A frameless motor in a robot joint needs a sleeve that holds its stator between two flanges and carries off its heat. Measured from the front flange's seat, the stator core runs from 7 to 31 mm and is 79.94 mm across. Its windings stand out 4 mm at each end and are 76 mm across. The front flange enters with a spigot of 77.97 mm, 2 mm long. The rear flange seats at 38 mm, with a spigot of 79.94 mm, also 2 mm long. Four M2.5 rods, evenly spaced on an 85 mm circle, draw the flanges together. The motor leads leave at the rear, midway between two rods. A heat sink on the rear flange needs two M2.5 screws on that circle, 20° to either side of the leads; they reach 7 mm into the sleeve. The joint's bore is 106 mm, and wires pass alongside. The joint's housing is slid over the sleeve through a narrower bore of 91 mm, which stays round the first 2 mm; the screw heads just behind it reach in as far. Peak torque is 3.6 N m; 900 are needed a year.

Heat matters more here than strength. Bonded over its full 24 mm, the stator loads the adhesive with only about 0.015 MPa at peak torque. Aluminium 6061-T6 carries the heat to both flanges, and a turned sleeve keeps the two spigots in line.

The bore is 80 mm for stator and rear flange, and 78 mm over the first 7 mm. The step is the stator's stop, and the windings still pass inside it.

At 90 mm outside, the wall is 5 mm. The sleeve passes the 91 mm bore and the screw heads with 0.5 mm all round, so it can hardly be thicker; behind the heads it leaves 8 mm for the wires. The rod holes are 2.9 mm, with about 1 mm of metal on each side. A drill sent through all 38 mm could wander out, so they are drilled 19 mm from each end.

A slot 9 mm wide and 7 mm deep in the rear edge lets the leads out. Two blind M2.5 threads beside it take the heat sink's screws. The sleeve is anodised.

The model, in OpenSCAD:

```openscad
// Large motor housing. The stator's sleeve, drawn between front flange and rear flange by four tie rods.
// z runs along the joint's axis to the rear, with the front flange's seat at z = 50; the motor leads leave toward +y.

$fn = 96;
eps = 0.01;

EDGE = 0.4;

// housing and output
flange = 6;

// hat-type strain wave unit, with the mounting faces of an SHG-25-2SO
gear_l = 22;
spline_t = 12;

// motor, on two 6807 bearings
sleeve = 90;
ball_w = 7;
seal_w = 4;
stator = 80;
stack = 24;
winding = 4;
plate = 3;

// brake, encoders and drive board
boss_h = 5;
board_screw = 2.5;

LEAD_SLOT = 9;

// stations along the axis, screw circles and seats
front_ball = flange + gear_l + spline_t + seal_w + 1;
wall = front_ball + ball_w;
sleeve_z = wall - 2;
stack_z = wall + 1 + winding;
rear_ball = stack_z + stack + winding + 1;
back = rear_ball + ball_w + 3;
seat = back - boss_h;
sleeve_end = seat - plate;
board_circle = (sleeve + stator) / 2;

PITCH = 0.45;
CLEAR = 2.9;
DRILL_POINT = 140;
TAP_DEPTH = 8;
SINK_SCREWS = [70, 110];

// Half section of the sleeve, with a lead-in chamfer on each square outer corner.
module motor_housing_contours() {
    outer = sleeve / 2;
    inner = stator / 2;
    lip = inner - 1;
    lip_edge = min(EDGE, 0.35 * (inner - lip));
    polygon([
        [lip + EDGE, sleeve_z],
        [outer - EDGE, sleeve_z],
        [outer, sleeve_z + EDGE],
        [outer, sleeve_end - EDGE],
        [outer - EDGE, sleeve_end],
        [inner + EDGE, sleeve_end],
        [inner, sleeve_end - EDGE],
        [inner, stack_z],
        [lip + lip_edge, stack_z],
        [lip, stack_z - lip_edge],
        [lip, sleeve_z + EDGE]
    ]);
}

// Blind tapped hole, down from its mouth at z = 0.
module tapped(d, pitch, depth) {
    drill = d - pitch;
    drilled = depth + 1.7 * pitch;  // depth of the drill's full diameter
    tip = drill / 2 / tan(DRILL_POINT / 2);
    rotate_extrude()
        polygon([
            [0, eps],
            [d / 2, eps],
            [d / 2, -depth],
            [drill / 2, -depth],
            [drill / 2, -drilled],
            [0, -drilled - tip]
        ]);
}

module motor_housing_holes() {
    // tie rods
    for (k = [0:3])
        rotate([0, 0, 45 + 90 * k])
            translate([board_circle / 2, 0, sleeve_z - eps])
                cylinder(d = CLEAR, h = sleeve_end - sleeve_z + 2 * eps);

    for (angle = SINK_SCREWS)
        rotate([0, 0, angle])
            translate([board_circle / 2, 0, sleeve_end])
                tapped(board_screw, PITCH, TAP_DEPTH);
}

difference() {
    rotate_extrude($fn = 240) motor_housing_contours();

    // way out for the motor leads
    translate([-LEAD_SLOT / 2, 0, stack_z + stack])
        cube([LEAD_SLOT, sleeve, back - stack_z - stack]);

    motor_housing_holes();
}
```
